Two such axles drive a magnetic carriage over wet tank walls, so 600 are needed a year; each passes up to 24 N m from a worm wheel at its middle to a road wheel at either end, which the magnets pull to the wall with 450 N. Measured from the middle, 14 mm bores with 5 mm keyways in line belong to the worm wheel (to ±11 mm), a seal sleeve (11 to 29) that must turn too, and the road wheel (29 to 55), whose last 5 mm hold an O-ring on the axle; a 1 mm washer follows, then a 12 × 28 × 8 mm ball bearing from 60 and a bronze gland of 12.3 mm bore to 70.5. All hubs already stand in the housing when the axle, with its keys in, is pushed through from one side.

Because the axle is pushed through every hub, its body has one diameter, 13.96 mm, and its three keyways lie in one line. I turn it from bright 303 bar, which is stainless and cuts easily. Body and 12 mm journals are then ground in one holding, so that wheels and bearings run true to each other.

The keys are 28 mm long, in slots 3 mm deep. Each outer one lies from 22 to 50 mm, so it drives the sleeve as well as the wheel. It stops there to leave a smooth shaft under the O-ring. Even if the axle is counted as only 11 mm thick under a keyway, and one wheel takes all the torque, the shear is 16 × 24,000 / (π × 11³) = 92 MPa.

Grooves at ±56 mm take circlips, which hold the washers and wheels. The journals' shoulders are at ±59.9 mm, 0.1 mm short of the bearings, so the axle isn't pinched between them. The ends, at ±71 mm, reach just through the glands.

The model, in FreeCAD:

```python
"""Axle."""

import FreeCAD as App
import Part
from FreeCAD import Vector

WIDTH = 134
SIDE = WIDTH / 2
WHEEL_Y = 42
POLE_T = 7
MAGNET_T = 12
WHEEL_W = MAGNET_T + 2 * POLE_T
AXLE_D, JOURNAL_D, AXLE_BEARING_Y = 14, 12, 60
AXLE_SHOULDER = AXLE_BEARING_Y - 0.1
AXLE_CLIP_T = 1
GROOVE_PLAY = 0.1
HUB_WASHER_T = 1
AXLE_CLIP_Y = WHEEL_Y + WHEEL_W / 2 + HUB_WASHER_T
AXLE_GROOVE_D, AXLE_GROOVE = 13.4, (AXLE_CLIP_Y, AXLE_CLIP_Y + AXLE_CLIP_T + GROOVE_PLAY)  # DIN 471 14
KEY_W = 5
KEY_L = 28
KEY_SINK = 3
HUB_GLAND = 5
KEY_Y = WHEEL_Y + WHEEL_W / 2 - HUB_GLAND - KEY_L / 2  # a wheel's key drives its sleeve as well
KEY_PLACES = (-KEY_Y, 0, KEY_Y)
CAP_T = 4
TIGHT, SLIP = 0.008, 0.04  # a journal in its bearing; a shaft in a hub or guide


def turned(*corners):
    """Turned piece, from the (diameter, z) corners of its half section."""
    points = [Vector(d / 2, 0, z) for d, z in corners]
    section = Part.Face(Part.makePolygon(points + points[:1]))
    return section.revolve(Vector(0, 0, 0), Vector(0, 0, 1), 360)


def key_outline(z):
    x = AXLE_D / 2 - KEY_SINK
    r = KEY_W / 2
    end = KEY_L / 2 - r
    a, b = Vector(x, -r, z - end), Vector(x, -r, z + end)
    c, d = Vector(x, r, z + end), Vector(x, r, z - end)
    return Part.Face(Part.Wire([
        Part.LineSegment(a, b).toShape(),
        Part.Arc(b, Vector(x, 0, z + KEY_L / 2), c).toShape(),
        Part.LineSegment(c, d).toShape(),
        Part.Arc(d, Vector(x, 0, z - KEY_L / 2), a).toShape(),
    ]))


tip = SIDE + CAP_T
journal_d = JOURNAL_D + TIGHT
axle_d = AXLE_D - SLIP
upper = [
    (0, tip),
    (journal_d - 2 * 0.6, tip),
    (journal_d, tip - 0.6),
    (journal_d, AXLE_SHOULDER),
    (axle_d - 2 * 0.3, AXLE_SHOULDER),
    (axle_d, AXLE_SHOULDER - 0.3),
    (axle_d, AXLE_GROOVE[1]),
    (AXLE_GROOVE_D, AXLE_GROOVE[1]),
    (AXLE_GROOVE_D, AXLE_GROOVE[0]),
    (axle_d, AXLE_GROOVE[0]),
]
lower = [(d, -z) for d, z in reversed(upper)]
part = turned(*upper, *lower)
for z in KEY_PLACES:
    part = part.cut(key_outline(z).extrude(Vector(KEY_W, 0, 0)))

result = part
Part.show(result)
```
